Top cover of a floor cleaning robot, opened daily to reach the dust bin and the waste tank. The datum is the middle of the machine's top surface, with y to the rear.

- Opening: 381 mm square with corners of 110.5 mm radius. A fixed panel fills it up to y = -53.
- Support: an upright wall round the opening, 3 mm below the surface, its outside 187.7 mm from the middle.
- Two torque hinges of 0.6 N m, axis at y = -43, 6.5 mm down. Their leaves seat 11 mm down, with 4 mm knurled studs, 7 mm long, at (107, -33), (121, -17), (-93, -33) and (-79, -17).
- Two stay cords end the swing at 114 degrees. Their 2.9 mm screws sit at (±174, 108), 12 mm down.
- A plug's handle, 70 mm long in x, rises to 9 mm below the surface at (-28, 95).
- Opened with the fingertips at the rear; must stay where it is left.
- 1,500 a year.

A flat cover of 380 × 241 mm must lie flush and not sag between walls 370 mm apart. It is a 3 mm plate, so it lies level with the surface when it rests on the wall. Three ribs across it, 5 mm deep, stiffen the span. They are 1.8 mm thick, well below the plate, which limits sink marks on the visible face. They run at y = -5, 60 and 125 and so pass on both sides of the plug's handle.

PC-ABS, injection moulded, is tough enough for daily slamming. The plate weighs about 0.3 kg, with its centre 0.10 m from the hinges. That is 0.3 N m against 1.2 N m of hinge friction, so it stays at any angle.

Four 8 mm bosses take the hinges' knurled studs, and two of 7 mm the cords' screws. All are moulded from below and leave the top free of screws. A slot of 96 × 20 mm near the rear edge, with its middle at y = 176, gives the fingertips a hold. A fingertip is 10 to 15 mm thick, so a slot of 6 mm would be 4 to 9 mm too narrow to let it in. Through this one it hooks under the plate at the slot's front edge, where opening takes about 7 N (1.5 N m at 0.209 m).

The part in CadQuery (millimetres):

```python
"""Lid. z = 0 is the floor; the machine's top surface lies at z = 689."""

import cadquery as cq

WALL = 3
DRAFT = 1
PILOT = {2.9: 2.3, 3.5: 2.8, 4.2: 3.3}  # cored holes for thread-forming screws
SIDES = (1, -1)


def pairs(*points):
    """Each point and its twin on the other side of the robot."""
    return [(side * x, *rest) for x, *rest in points for side in SIDES]


CORNER = 80
TOP_Z = 689
TOP_HALF = 190
PANEL_Z = TOP_Z - WALL
LID_EDGE = -51
LID_SLOT, LID_SLOT_Y = (96, 20), 176  # fingertips hook under its front edge
LID_AXIS = (-43, 682.5)
HINGE_XS = (100, -100)
HINGE_STUD_Z = 678
HINGE_STUDS = [(7, 10), (21, 26)]
LID_STAYS = pairs((174, 108))
STAY_SEATS = (671, 677)


def level(z, y=0):
    return cq.Workplane("XY", origin=(0, y, z))


def hinge_points(points):
    return [(x + u, LID_AXIS[0] + v) for x in HINGE_XS for u, v in points]


lid = (
    level(PANEL_Z, LID_EDGE)
    .box(2 * TOP_HALF, TOP_HALF - LID_EDGE, WALL, centered=(True, False, False))
    .edges("|Z and >Y")
    .fillet(TOP_HALF - CORNER)
)
lid = lid.cut(level(PANEL_Z, LID_SLOT_Y).slot2D(*LID_SLOT).extrude(WALL))

for y, length in ((-5, 340), (60, 340), (125, 310)):  # ribs
    lid = lid.union(level(PANEL_Z, y).slot2D(length, 1.8).extrude(-5, taper=DRAFT))

studs = hinge_points(HINGE_STUDS)
stud_length = PANEL_Z - HINGE_STUD_Z
lid = lid.union(
    level(PANEL_Z).pushPoints(studs).circle(8 / 2).extrude(-stud_length, taper=DRAFT)
)
lid = lid.cut(level(HINGE_STUD_Z).pushPoints(studs).circle(4 / 2).extrude(stud_length))

stay_length = PANEL_Z - STAY_SEATS[1]
lid = lid.union(
    level(PANEL_Z).pushPoints(LID_STAYS).circle(7 / 2).extrude(-stay_length, taper=DRAFT)
)
lid = lid.cut(
    level(STAY_SEATS[1]).pushPoints(LID_STAYS).circle(PILOT[2.9] / 2).extrude(stay_length + 0.5)
)

result = lid
```
